The catch blocks a lock's knob until a motor lifts it. Datum: knob axis, x right, y up; z from the door.

- Pivot: 3 mm pin at (14.2, −3.1); free height z = 6.5 to 11.35.
- Driver on the knob: 10 mm radius, with a notch 5.6 mm wide at −60 degrees, its floor at 7.6 mm. Forced with 5 N m, its edge pushes 510 N square to the notch's centre line, 9.8 mm out.
- Lifter: a round lobe on an axis along x at y = −2, z = 7.5, spanning x = 19.7 to 25. Its top rises from y = 0.7 to 3.3.
- Return spring: 4 mm across, along x at y = −11.2, from a fixed seat at x = 19; 1.3 N at 7.2 mm length.
- Hold at least 1.5 mm deep; clear by 0.3 mm when lifted.
- Raps and magnets must not release it.
- Room: x below 25, y within ±15.
- 30,000 a year.

The pin lies on the line of the notch's push, so a rocker on it feels no lifting moment however hard the knob is forced. The nose is 4 mm wide and reaches in to 7.8 mm, a hold of 2 mm on the edge that pushes it. At 4.5 mm thick it is sheared by 510 / 18 = 28 MPa.

A rounded toe rests on the lobe 9 mm from the pivot. The 2.6 mm lift swings the rocker about 18 degrees, and the nose then clears the driver by about 0.8 mm. The spring pushes on a seat 8 mm below the pivot, between two small cheeks, and returns the nose with about 10 N mm.

To keep a rap from turning it, the toe's arm carries a heavy tail that balances nose and seat about the pin. Sintered 316L is not drawn by a magnet, and pressing forms this flat outline in one stroke.

The part in OpenSCAD (millimetres):

```openscad
// Catch. A rocker: nose and spring seat on one side of the pivot, toe and counterweight on the other.
// The origin is on the pivot pin's axis at half the catch's thickness, 8.85 mm from the door; the axes run as the lock's.

$fn = 96;

DRIVER_R = 10;
PLAY = 0.1;  // running and slip fits
NOTCH_ANGLE = -60;
NOTCH_R = 7.6;
NOSE_W = 4;

function at_notch(p) = [
    p.x * cos(NOTCH_ANGLE) - p.y * sin(NOTCH_ANGLE),
    p.x * sin(NOTCH_ANGLE) + p.y * cos(NOTCH_ANGLE)
];

PIVOT = at_notch([9.8, 10.7]);  // in line with the push of the notch's mouth
PIN_D = 3;
CATCH_T = 4.5;
TOE_X = 23.2;
TOE_R = 1.6;
TAIL_X = 20;  // the tail balances the catch on its pivot, so that a blow doesn't turn it
TAIL_Y = 8.3;
MOTOR_X = 29.7;
MOTOR_Y = -2;
SHAFT_L = 10;
THROW = 1.3;
LOBE_R = 4;
SPRING_FOOT = 11.8;
SPRING_Y = -11.2;
FILLET_R = 0.3;

tip = NOTCH_R + 0.2;
toe_y = MOTOR_Y - THROW + LOBE_R + TOE_R;
cheek = SPRING_FOOT + 1.2;
neck = MOTOR_X - SHAFT_L - 0.9;
end = TOE_X + TOE_R;

nose = [
    [8.2, 7.5],
    [DRIVER_R + 0.3, NOSE_W / 2],
    [tip, NOSE_W / 2],
    [tip, -NOSE_W / 2],
    [11.5, -NOSE_W / 2]
];
seat = [
    [SPRING_FOOT, -3.5],
    [cheek, -3.5],
    [cheek, -2.3],
    [SPRING_FOOT, -2.3],
    [SPRING_FOOT, 2.3],
    [cheek + 0.6, 2.3]
];
tail = [
    PIVOT + [2, -1.5],
    [neck, PIVOT.y - 1],
    [neck, toe_y + 0.5],
    [end, toe_y + 0.5],
    [end, TAIL_Y],
    [TAIL_X, TAIL_Y],
    PIVOT + [-1, 2]
];
plan = concat(
    [for (p = nose) at_notch(p)],
    [for (p = seat) p + [0, SPRING_Y]],
    tail
);

// Rounds the outer corners, then the inner ones.
module fillet(r) {
    offset(r = -r) offset(delta = r)
        offset(r = r) offset(delta = -r)
            children();
}

module toe() {
    translate([TOE_X, toe_y + 0.5] - PIVOT)
        hull()
            for (y = [-0.5, 0.5])
                translate([0, y]) circle(r = TOE_R);
}

module boss() {
    circle(r = 3.3);
}

module catch() {
    linear_extrude(height = CATCH_T, center = true)
        difference() {
            union() {
                fillet(FILLET_R)
                    polygon([for (p = plan) p - PIVOT]);
                toe();
                boss();
            }
            circle(d = PIN_D + PLAY);
        }
}

catch();
```
